We need a carrier for a drone's flight electronics that lifts off in one go, because it spans a 124 x 116 mm window in the frame plate through which the power plugs are reached. It is screwed to M3 nuts in that plate at (±77, ±28) mm from the centre; it carries a 60 x 52 mm controller board on four soft balls at (±25, ±21), whose necks fit 3.2 mm holes in 1.5 mm sheet, and two taped-on modules of 34 x 44 mm centred at x = ±64. Leads must still pass up through the window beside it, the cover's screw wells, 13 mm across, stand at (±95, ±36), and the yearly need is 2,500.

The load is only some small electronics, so the balls settle the thickness: 1.5 mm sheet fills their necks. I use 6061-T6, laser-cut and anodised.

The tray is 170 x 68 mm. Its length carries it past the window's 124 mm, so that the four screws land on solid plate, and its ends stop short of the cover's wells. Its width leaves 24 mm of the window open along each side for the leads.

The modules end 22 mm from the centreline and the screws sit at 28 mm, so a button head clears them and the tray comes off with everything still on it. The screw holes are 3.4 mm and the ball holes 3.2 mm. There is also a 34 x 44 mm opening in the middle, under the controller.

The part in build123d (millimetres):

```python
"""Avionics tray. It lifts off the window over the power board's plugs."""

from build123d import *

def corners(x, y):
    return [(x, y), (-x, y), (-x, -y), (x, -y)]


M3_CLEAR = 3.4
TRAY, TRAY_T, TRAY_SCREWS = (170, 68), 1.5, corners(77, 28)
DAMPERS = corners(25, 21)
BOARD_HOLE = 3.2

with BuildPart() as tray:
    with BuildSketch():
        RectangleRounded(*TRAY, 6)
        RectangleRounded(34, 44, 6, mode=Mode.SUBTRACT)
        for d, places in ((BOARD_HOLE, DAMPERS), (M3_CLEAR, TRAY_SCREWS)):
            with Locations(*places):
                Circle(d / 2, mode=Mode.SUBTRACT)
    extrude(amount=TRAY_T)

result = tray.part
```
